This plate is the load-bearing layer of a centrifuge's lid. From the rotor's axis (y to the rear, mm) it meets hinge lugs at (±243, 305), a 350 N gas spring's lugs at (−250, 205), two lock strikers of 42 × 5 mm section at (±140, −302) that are pulled downward, a gasket lip at 221 to 231 mm radius, a 60 mm pane sealed under its centre below a window, an M4 earth stud at (−210, 305), two steel ribs of 5 × 15 mm section that stand on its upper face at x = ±243 from y = −265 to 314, and M4 screws up into a plastic skin at (±200, −285), (±225, ±130) and (±215, 285). Inside the skin there is room 550 mm wide, 458 mm ahead of y = −272, from y = −329 to 316.5; the chamber below is cold and damp, and 3,000 are needed a year.

Lugs, ribs and strikers have to be welded on, so the plate is mild steel S235, laser cut from 3 mm sheet and powder coated after welding. The ribs carry the gas spring's and the hinges' forces along the lid, so the plate stays flat, which the gasket needs.

The outline is 536 mm wide, with a 440 mm tongue reaching forward to y = −310 to carry the strikers.

Each striker hangs through a slot of 42.4 × 5.4 mm. Shoulders on the striker can then rest on the plate's upper face, so the lock's pull bears on the sheet and the weld only keeps the striker in place.

The sight hole is 26 mm wide. Under it the 60 mm pane keeps a 17 mm land all round, and pressure from inside pushes the pane onto that land. Eight 5.5 mm holes give the M4 skin screws 0.75 mm of play a side for moulding tolerance.

CAD program (FreeCAD, mm):

```python
"""Lid plate."""

import FreeCAD as App
import Part
from FreeCAD import Vector
from math import sqrt

Z = Vector(0, 0, 1)
SIDES = (-1, 1)
FRONT = -282
REAR = 288
PLATE_T = 3
LID_Z = 318
LID_FRONT = -276
LID_REAR = 320
PORT_D = 36
LID_BOSSES = [(s * x, y) for s in SIDES for x, y in ((200, -285), (225, -130), (225, 130), (215, 285))]
LUG_H = 17
SIGHT_D = PORT_D - 10
HINGE = Vector(0, REAR + LUG_H, LID_Z - LUG_H)
LOCK_Y = FRONT - 20
HOOK_X = 140
STRIKER_W = 42
STRIKER_T = 5
STUDS = [(-210, HINGE.y)]  # earth studs


def outline(points):
    """A face at the plate's underside through square corners (x, y, radius)."""
    corners = [Vector(x, y, LID_Z) for x, y, _ in points]
    arcs = []
    for i, (_, _, radius) in enumerate(points):
        corner = corners[i]
        back = (corners[i - 1] - corner).normalize() * radius
        ahead = (corners[(i + 1) % len(corners)] - corner).normalize() * radius
        middle = corner + (back + ahead) * (1 - 1 / sqrt(2))
        arcs.append((corner + back, middle, corner + ahead))
    edges = []
    for i, arc in enumerate(arcs):
        edges.append(Part.LineSegment(arcs[i - 1][2], arc[0]).toShape())
        edges.append(Part.Arc(*arc).toShape())
    return Part.Face(Part.Wire(edges))


def oblong(x0, y0, x1, y1, radius):
    return outline([(x, y, radius) for x, y in ((x0, y0), (x1, y0), (x1, y1), (x0, y1))])


def flipped(points):
    return [(-x, *rest) for x, *rest in points[::-1]]


def mirrored(points):
    return outline(points + flipped(points))


def holes(d, places):
    return [Part.makeCylinder(d / 2, PLATE_T, Vector(x, y, LID_Z)) for x, y in places]


def striker_slots(play):
    w, h = STRIKER_W / 2 + play, STRIKER_T / 2 + play
    return [oblong(s * HOOK_X - w, LOCK_Y - h, s * HOOK_X + w, LOCK_Y + h, play) for s in SIDES]


plate = mirrored([(220, -310, 8), (220, LID_FRONT + 7, 8), (268, LID_FRONT + 7, 8), (268, LID_REAR - 3.6, 16)]).extrude(Z * PLATE_T)
cuts = holes(5.5, LID_BOSSES)
cuts += [slot.extrude(Z * PLATE_T) for slot in striker_slots(0.2)]
cuts += holes(4, STUDS)
cuts += holes(SIGHT_D, [(0, 0)])

result = plate.cut(cuts)
Part.show(result)
```
